Seal the joint between a robot's elbow housing and its rear cap against spray and splashes, IP54. A belt drive and leads lie inside; outside is release agent, which holds some oil. Both faces are milled flat, and the cap comes off for service.

Positions are from the forearm axis, y towards the motor and z up. The cap's flange is bounded by a 69 mm radius round the axis and straight runs to two 18 mm corners at y 138, z ±69. The housing's opening inside it is a circle of 56 mm radius round the axis, joined with a box from y 0 to 128 and z −59 to 59 that has 14 mm corners. Nothing may hang into it, since a motor passes through.

Six M4 screws clamp the joint: y −60, z ±18; y 46, z ±63.5; y 108, z ±63.5. Quantity 300 a year, plus spares.

The oil in the release agent points to nitrile rubber. The faces are flat and the screws up to about 127 mm apart, so a soft flat gasket suits them, and it needs no groove in either casting.

I cut it from 1 mm sheet, which the screws squeeze to about 0.8 mm. The outline stays 0.5 mm inside the flange so that no rubber shows or catches. The window leaves a land of 9.5 to 12.7 mm.

The window follows the opening's full outline, circle and box together, with level edges at z ±59 from y 14 to 114. A simpler window, drawn taut round the circle and the two far corners, would slope from z ±56.4 at y 14 to z ±59 at y 114. Rubber would then hang up to 2.6 mm into the opening, and the motor's plate, 114 mm high, would have only about 0.4 mm a side to pass. The level edges give it 2 mm.

Six 4.5 mm holes hold the gasket in place while the cap is fitted. At the four holes along the long edges 2.25 mm of rubber remains between hole and window, the narrowest place.

A laser cuts the whole outline from sheet without a die, which suits 300 a year and makes spares easy.

The part in CadQuery (millimetres):

```python
"""Cap gasket, lying flat on z = 0 with the forearm axis at the origin: x here is the brief's y, towards the motor, and y is its z, up."""

import cadquery as cq

CLEAR = {3: 3.4, 4: 4.5, 5: 5.5, 6: 6.6, 8: 9, 10: 11, 12: 13.5, 16: 17.5}
GASKET_T = 1
BELT_LOBE_Y = 138
BELT_LOBE_Z = 69
ELBOW_WALL = 10

CAP_SCREWS = [(-60, 18), (-60, -18), (46, 63.5), (46, -63.5), (108, 63.5), (108, -63.5)]

end, side, r = BELT_LOBE_Y - 0.5, BELT_LOBE_Z - 0.5, 18 - 0.5
outline = (
    cq.Workplane("XY")
    .moveTo(0, -side)
    .lineTo(end - r, -side)
    .tangentArcPoint((end, r - side), relative=False)
    .lineTo(end, side - r)
    .tangentArcPoint((end - r, side), relative=False)
    .lineTo(0, side)
    .threePointArc((-side, 0), (0, -side))
    .close()
    .extrude(GASKET_T)
)

# The housing's opening is a circle joined with a box; each is cut by itself, since one band round both would slope into it
window = (
    cq.Workplane("XY")
    .box(BELT_LOBE_Y - ELBOW_WALL, 2 * (BELT_LOBE_Z - ELBOW_WALL), GASKET_T, centered=(False, True, False))
    .edges("|Z")
    .fillet(14)
)
bore = cq.Workplane("XY").circle(56).extrude(GASKET_T)
screw_holes = cq.Workplane("XY").pushPoints(CAP_SCREWS).circle(CLEAR[4] / 2).extrude(GASKET_T)

result = outline.cut(bore).cut(window).cut(screw_holes)
```
